- One sheet of the stator in a small water-cooled brushless motor; 75 make a stack 27 mm long. 150,000 a year.
- Datum: the axis, with a tooth at 0°.
- Rotor: eight poles, 18 mm across over its sleeve. It needs 0.35 mm of running gap, and insulation and resin will cover the tooth tips by 0.45 mm.
- Case: 36 mm bore; the stack is bonded in.
- Winding: twelve coils, one round each tooth, twelve turns of 0.75 mm wire (0.82 mm over the enamel), laid in through the slot mouths. Insulation takes 0.2 mm off every slot wall.
- Flux: about 0.097 mWb through a tooth, at up to 560 Hz.
- A carrier on the stack's end locates by three half-round lugs, 1.8 mm across, at the rim, at 60°, 180° and 300°.
- The stack must hold together for coating and winding.

150,000 sheets a year pay for a progressive die, and the die can also join them. Three half-sheared pegs, 1.02 mm across, press into 1 mm pits in the sheet before, so the stack leaves the press as one piece. They sit behind teeth at 16.3 mm radius. With pegs in every sheet, each stack would lock onto the one before it. So the die pierces one sheet in 75, the first of each stack, with three 1 mm through holes in place of pits and pegs; the second sheet's pegs press into them. The program draws the common sheet, and the pierced one when `FIRST_SHEET` is set to `True`.

The bore follows from the rotor: 18 + 2 × (0.35 + 0.45) = 19.6 mm. The outside is 35.9 mm, which leaves a bond line in the case.

A 2.6 mm tooth over 27 mm of stack carries the flux at about 1.4 T. Behind the slots each side takes half of it; the yoke is never under 1.5 mm there, more than half a tooth. The rest goes to copper: 24 wires hold 10.6 mm² of it and take 12.7 mm² over their enamel, in a slot of about 25 mm², or 22 mm² once insulated. The 2 mm mouth still passes the wire once coated.

M270-35A at 0.35 mm, phosphated sheet from sheet, holds down eddy losses. Three 2 mm half-round notches behind teeth take the lugs.

The part in FreeCAD (millimetres):

```python
"""Lamination."""

import math
import FreeCAD as App
import Part
from FreeCAD import Vector

CAN_BORE = 36
SLOTS = 12
SHEET_T = 0.35
STATOR_D = CAN_BORE - 0.1
STATOR_BORE = 19.6
TOOTH_W = 2.6
SLOT_MOUTH = 2
SLOT_LIP = 10.4  # from the axis, along the middle of the slot
SLOT_NECK = 11
SLOT_FLOOR = 16.2
SLOT_CORNER = 0.5
NOTCH_ANGLES = (60, 180, 300)  # in the rim, behind teeth; the winding repeats every 120 degrees as well
NOTCH_D = 2
DIMPLE_ANGLES = (0, 120, 240)  # half-sheared: each sheet's pegs are pressed into the pits of the one before
DIMPLE_R = 16.3
DIMPLE = (1, 1.02, 0.15)  # pit, peg, height
FIRST_SHEET = False  # True draws the first of each 75: pierced through, without pegs, so that it can't lock onto the stack before
HALF_PITCH = math.radians(180 / SLOTS)
ORIGIN = Vector(0, 0, 0)
AXIS = Vector(0, 0, 1)


def polar(radius, angle, z):
    return Vector(radius * math.cos(math.radians(angle)), radius * math.sin(math.radians(angle)), z)


def ring_of(radius, angles, z=0):
    return [polar(radius, angle, z) for angle in angles]


def slot_corners(coat=0):
    """The slot on +x, between parallel-sided teeth."""
    flank = [(x, x * math.tan(HALF_PITCH) - (TOOTH_W / 2 + coat) / math.cos(HALF_PITCH)) for x in (SLOT_NECK + coat / 2, SLOT_FLOOR - coat)]
    side = [(STATOR_BORE / 2 - 1, SLOT_MOUTH / 2 - coat), (SLOT_LIP + coat / 2, SLOT_MOUTH / 2 - coat), *flank]
    return [(x, -y) for x, y in side] + side[::-1]


def stator_sheet(diameter=STATOR_D, coat=0):
    """A tooth lies on +x."""
    points = [Vector(x, y, 0) for x, y in slot_corners(coat)]
    slot = Part.Face(Part.makePolygon(points + points[:1])).extrude(Vector(0, 0, SHEET_T))
    floor_corners = [e for e in slot.Edges if e.BoundBox.XMin > SLOT_FLOOR - coat - 0.01 and e.BoundBox.ZLength > SHEET_T / 2]
    slot = slot.makeFillet(SLOT_CORNER - coat, floor_corners)
    notch = Part.makeCylinder(NOTCH_D / 2, SHEET_T, Vector(STATOR_D / 2, 0, 0))

    # the seams of the rim and the bore are turned into a notch and a slot, where they are cut away
    sheet = Part.makeCylinder(diameter / 2, SHEET_T).rotated(ORIGIN, AXIS, NOTCH_ANGLES[0])
    bore = Part.makeCylinder(STATOR_BORE / 2 - coat, SHEET_T).rotated(ORIGIN, AXIS, 180 / SLOTS)
    sheet = sheet.cut(bore)
    sheet = sheet.cut([slot.rotated(ORIGIN, AXIS, (i + 0.5) * 360 / SLOTS) for i in range(SLOTS)])
    return sheet.cut([notch.rotated(ORIGIN, AXIS, angle) for angle in NOTCH_ANGLES])


pit, peg, height = DIMPLE
lamination = stator_sheet()
pit_depth = SHEET_T if FIRST_SHEET else height
lamination = lamination.cut([Part.makeCylinder(pit / 2, pit_depth, p) for p in ring_of(DIMPLE_R, DIMPLE_ANGLES)])
if not FIRST_SHEET:
    lamination = lamination.fuse([Part.makeCylinder(peg / 2, height, p) for p in ring_of(DIMPLE_R, DIMPLE_ANGLES, SHEET_T)])

result = lamination.removeSplitter()
Part.show(result)
```
